This panel closes the back of a mains-powered laboratory instrument and carries its connectors; 1,000 are needed a year. In mm from the case front (x), middle (y, left positive) and bench (z), its outer face is at x 500, it stands on a floor at z 11.2 with M4 screws from below at (488,±80), and it meets floor flanges that end at z 28 right and 50 left, a roof at z 242 and side covers at y ±129, whose M4 screws at x 491.5, z 227.5 both sides and z 65 left each pass on up to 35 N from a stacked module. At (y,z) it takes an 80 mm fan (−68,160) with holes pitched 71.5, an inlet body 27.1 × 47.1 (96,110) with M3 screws pitched 40, a 9.5 mm BNC (62,205), D-sub 9 sockets (22,195/220), an M4 earth stud (100,165) and the lamp house's M4 screw (−18,190).

Every connector sits in one flat face, so the panel is a single laser-cut blank of 1.2 mm DX51D with three flanges bent forward. The zinc coat conducts, so the earth stud and the neighbouring metal make contact without any paint to mask on this panel.

The bottom flange reaches 19 mm forward to lie on the floor. The side flanges are 18 mm deep and take the cover screws. They start 0.5 mm above the floor's own flanges, so both lie in the same plane at y ±129 without meeting.

Drawn collars carry the threads for the floor, covers and inlet. An M4 collar gives 1.2 + 1.3 = 2.5 mm of thread, where bare sheet gives less than two turns.

The fan blows out through 22 slots of 30 × 4 mm. At 4 mm wide they keep fingers off the blades, and 2 mm bars remain between them. The inlet's opening leaves 0.2 mm round its body.

The part in build123d (millimetres):

```python
"""Rear panel."""

from math import cos, radians, sin
from build123d import *

X, Y, Z = Vector(1, 0, 0), Vector(0, 1, 0), Vector(0, 0, 1)
CUT = Mode.SUBTRACT
SIDES = (-1, 1)
CLEAR = {3: 3.4, 4: 4.5}  # clearance holes, by thread
COLLAR = {3: 1.1, 4: 1.3}  # height of an extruded, tapped collar


def about(middle, size):
    return middle - size / 2, middle + size / 2


DEPTH = 500
HALF = 130
TOP = 243
FOOT_H = 10
FRAME_T = 1.2
COVER_T = 1
DECK, BEND = FOOT_H + FRAME_T, 2 * FRAME_T
INNER, BACK = HALF - COVER_T, DEPTH - FRAME_T
FRAME_TOP = TOP - 2
LEFT_SKIRT = 38  # lower edge of the left side cover
COVER_SCREWS = [(57, -1, 227.5), (491.5, -1, 227.5), (57, -1, 21.5)]  # x, side, z
COVER_SCREWS += [(x, 1, z) for x in (57, 491.5) for z in (65, 227.5)]  # left side
SIDE_TOPS = (28, LEFT_SKIRT + 12)  # tops of the floor's flanges, right and left
VENT_L, VENT_W = 30, 4
REAR_SCREWS = [(488, y) for y in (-80, 80)]
FAN_AT = (-68, 160)
FAN_PITCH = 71.5
FAN_SCREWS = [(FAN_AT[0] + a * FAN_PITCH / 2, FAN_AT[1] + b * FAN_PITCH / 2) for a in SIDES for b in SIDES]
FAN_SLOTS = [(FAN_AT[0] + s * 17, FAN_AT[1] + 6 * k) for s in SIDES for k in range(-5, 6)]
INLET_AT, INLET_CUT, INLET_PITCH = (96, 110), (27.5, 47.5), 40  # IEC 60320 C14, with a T 4 A fuse
INLET_SCREWS = [(INLET_AT[0] + s * INLET_PITCH / 2, INLET_AT[1]) for s in SIDES]
EARTH_AT, BNC_AT, BNC_D = (100, 165), (62, 205), 9.5
DATA_PORTS, DSUB_CUT, DSUB_PITCH = [(22, 220), (22, 195)], (19.4, 11), 25  # D-sub 9: RS-232 and remote contacts
DSUB_POSTS = [(y + s * DSUB_PITCH / 2, z) for y, z in DATA_PORTS for s in SIDES]
HOUSE_REAR = (-18, 190)


def at(point, z=Z, x=None):
    """The place at a point, with its z axis along z."""
    return Location(Plane(point, x_dir=x, z_dir=z))


def block(xs, ys, zs, mode=Mode.ADD):
    with Locations([tuple(sum(span) / 2 for span in (xs, ys, zs))]):
        Box(*(abs(b - a) for a, b in (xs, ys, zs)), mode=mode)


def pegs(points, along, d, length, mode=Mode.ADD):
    with Locations([at(p, along) for p in points]):
        Cylinder(d / 2, length, align=(Align.CENTER, Align.CENTER, Align.MIN), mode=mode)


def holes(points, along, d, depth):
    pegs(points, along, d, depth, CUT)


def flange(start, end, toward, out, reach, t, r=None, angle=90):
    """A bend and its leg on an edge of a sheet's inner face; reach counts from the sheet's outer face."""
    r, start = r or t, Vector(start)
    leg = Vector(cos(radians(angle)), sin(radians(angle))) * (reach - r - t)
    with BuildSketch(Plane(start, x_dir=out, z_dir=out.cross(toward))) as section:
        with BuildLine():
            inner, outer = (CenterArc((0, r), radius, -90, angle) for radius in (r, r + t))
            Line(inner @ 0, outer @ 0)
            Polyline(inner @ 1, inner @ 1 + leg, outer @ 1 + leg, outer @ 1)
        make_face()
    extrude(section.sketch, (Vector(end) - start).length, dir=Vector(end) - start)


def collars(spots, t):
    """Extruded, tapped collars: (point on the face that they rise from, way, thread)."""
    for point, way, m in spots:
        pegs([point], way, m + t, COLLAR[m])
        holes([Vector(point) - way * t], way, m, t + COLLAR[m])


def vents(points, normal, along):
    with BuildSketch(*[Plane(p, x_dir=along, z_dir=normal) for p in points]) as slots:
        SlotOverall(VENT_L, VENT_W)
    extrude(slots.sketch, FRAME_T, mode=CUT)


def side_point(x, side, z, inset=0):
    return x, side * (HALF - inset), z


REAR_COLLARS = ([((x, y, DECK + FRAME_T), Z, 4) for x, y in REAR_SCREWS] + [((BACK, y, z), -X, 3) for y, z in INLET_SCREWS]
                + [(side_point(*p, COVER_T + FRAME_T), Y * -p[1], 4) for p in COVER_SCREWS if p[0] > 450])
formed = True

t, w = FRAME_T, INNER - BEND
with BuildPart() as part:
    block((BACK, DEPTH), (-w, w), (DECK + BEND, FRAME_TOP))
    flange((BACK, -w, DECK + BEND), (BACK, w, DECK + BEND), -X, -Z, 19, t)
    for s, top in zip(SIDES, SIDE_TOPS):
        flange((BACK, s * w, top + 0.5), (BACK, s * w, FRAME_TOP - 3), -X, Y * s, 18, t)
    for place, size in ((INLET_AT, INLET_CUT), *[(p, DSUB_CUT) for p in DATA_PORTS]):
        block((BACK, DEPTH), *map(about, place, size), CUT)
    for places, d in ((FAN_SCREWS, 6), ([HOUSE_REAR], CLEAR[4]), ([EARTH_AT], 4), ([BNC_AT], BNC_D + 0.2), (DSUB_POSTS, 3.1)):
        holes([(BACK, y, z) for y, z in places], X, d, t)
    vents([(BACK, y, z) for y, z in FAN_SLOTS], X, Y)
    if formed:
        collars(REAR_COLLARS, t)

result = part.part
```
